- Holds a small lamp that throws a warning light onto the floor ahead of a mobile robot.
- Datum: top of the base plate, at the rear edge of the opening that the lamp shines through; x aft, y across, z up.
- Lamp: 90 long across the robot, 22 x 22 in section, 0.1 kg. Its flat back stands at x = 0 and its centre line at z = 20.
- The back has two M4 threads at y = ±30, and a round cable outlet, 10 across and 10 long, in the middle.
- Base plate: steel, with M4 threads at x = 18, y = ±30.
- Free height above the plate: 60. Free depth behind the lamp: 40.
- Vibration from floor joints; dry, indoors.
- 200 a year.

The lamp's threads face aft and the base plate's face up, so a plain angle joins them. I laser-cut it from 2 mm 5052-H32 and fold it once.

Both legs are 30 mm. The upright reaches 10 mm above the lamp's centre line, enough to surround the screw holes at z = 20. The foot runs 12 mm past its screws at x = 18, whose heads stand clear of the bend. It is as long as the lamp, 90 mm, so the lamp's back is supported over its length.

Four 4.5 mm holes take the M4 screws and leave a little room to square the lamp up. An 11 mm hole in the middle lets the cable outlet through. With a lamp of 0.1 kg the load is about 1 N, so sheet thickness is a matter of handling and vibration.

The part in CadQuery (millimetres):

```python
"""Light bracket. The brief's datum lies at x = -298 here; y and z are the same."""

import cadquery as cq

CLEAR = {3: 3.4, 4: 4.5, 5: 5.5, 6: 6.6, 8: 9}
BASE_Z = 25
BASE_T = 5
BASE_TOP = BASE_Z + BASE_T
TRAY_T = 2
LIGHT_X = -298
LIGHT_L = 90
LIGHT_Z = 50
LIGHT_FOOT = 30
LIGHT_SCREW_X = -280
LIGHT_SCREW_Y = 30
BOTH = (-1, 1)


def folded(points, t, width):
    """A folded sheet from its sharp L section; the inside radius is one thickness."""
    outer, inner = points[0], points[3]
    return (
        cq.Workplane("XZ")
        .polyline(points)
        .close()
        .extrude(width / 2, both=True)
        .edges(cq.selectors.NearestToPointSelector((outer[0], 0, outer[1])))
        .fillet(2 * t)
        .edges(cq.selectors.NearestToPointSelector((inner[0], 0, inner[1])))
        .fillet(t)
    )


t = TRAY_T
section = [
    (LIGHT_X, 0),
    (LIGHT_X + LIGHT_FOOT, 0),
    (LIGHT_X + LIGHT_FOOT, t),
    (LIGHT_X + t, t),
    (LIGHT_X + t, LIGHT_FOOT),
    (LIGHT_X, LIGHT_FOOT),
]
foot = cq.Workplane("XY", origin=(0, 0, t))
upright = cq.Workplane("YZ", origin=(LIGHT_X + t, 0, 0))

bracket = (
    folded(section, t, LIGHT_L)
    .copyWorkplane(foot)
    .pushPoints([(LIGHT_SCREW_X, s * LIGHT_SCREW_Y) for s in BOTH])
    .hole(CLEAR[4])
    .copyWorkplane(upright)
    .pushPoints([(s * LIGHT_SCREW_Y, LIGHT_Z - BASE_TOP) for s in BOTH])
    .hole(CLEAR[4])
    .copyWorkplane(upright)
    .pushPoints([(0, LIGHT_Z - BASE_TOP)])
    .hole(11)
)

result = bracket
```
